A servo rotor has to be balanced by taking material away, but its magnets and sheets mustn't be drilled. Please design an end plate, one for each end of the core, that can be cut instead. It sits on a 50.04 mm steel shaft, flat against the core, and covers the ends of the magnets, which reach from 114 to 122 mm diameter. The stator's insulation round it is bored 124.4 mm. There is 6 to 7 mm of shaft for it. It must not short-circuit the magnets' field, and must stay tight without a key at 2,000 rpm and 150 °C. The shop can heat it to 180 °C for fitting. We build 400 rotors a year.

The plate must be non-magnetic, and easy to drill on the balancing machine. Aluminium 6061 is both, turned and parted from bar.

It is 122 mm across, which just covers the magnets and leaves 1.2 mm to the insulation, and 6 mm thick. A 10 mm hole, 4 mm deep and 55 mm out, removes 0.85 g and corrects about 47 g mm.

Aluminium grows faster than the steel shaft, so the fit is set by heat. By 150 °C the plate gains 50 x 130 x 0.000012 = 0.08 mm on the shaft. A bore of 49.9 mm is 0.14 mm tight when cold, so some grip remains. At 180 °C the bore opens by about 0.19 mm and slips over the cold shaft. Its 0.8 mm chamfers help it to start.

CAD program (build123d, mm):

```python
"""Balance plate."""

import math
from build123d import *

EDGE = 0.5
CORE_BORE = 50
BALANCE_D = 122
BALANCE_T = 6
BALANCE_OUTSIDE = [(BALANCE_D, 0, EDGE), (BALANCE_D, BALANCE_T, EDGE)]
BALANCE_BORE = CORE_BORE - 0.1  # shrunk on at 180 C; the loosest pair is tight up to 150 C
BALANCE_INSIDE = [(BALANCE_BORE, 0, 0.8), (BALANCE_BORE, BALANCE_T, 0.8)]


def chamfered(corners, before, after):
    """(r, z) points of a turned contour given as (diameter, z, chamfer); before and after are its neighbours."""
    points = [(c[0] / 2, c[1]) for c in (before, *corners, after)]
    out = []
    for k, corner in enumerate(corners, 1):
        r, z = points[k]
        if len(corner) < 3:
            out.append((r, z))
            continue
        along, across = corner[2] if isinstance(corner[2], tuple) else (corner[2], corner[2])
        for r1, z1 in (points[k - 1], points[k + 1]):
            out.append((r + math.copysign(across, r1 - r), z) if z1 == z else (r, z + math.copysign(along, z1 - z)))
    return out


def contours(outside, inside=None):
    """Outer and inner contour of a turned piece, each from front to rear."""
    inside = inside or [(0, outside[0][1]), (0, outside[-1][1])]
    return chamfered(outside, inside[0], inside[-1]), chamfered(inside, outside[0], outside[-1])


def half_section(outside, inside=None):
    outer, inner = contours(outside, inside)
    with BuildSketch(Plane.XZ) as sketch:
        with BuildLine():
            Polyline(*outer, *inner[::-1], close=True)
        make_face()
    return sketch.sketch


with BuildPart() as piece:
    revolve(half_section(BALANCE_OUTSIDE, BALANCE_INSIDE), Axis.Z)

result = piece.part
```
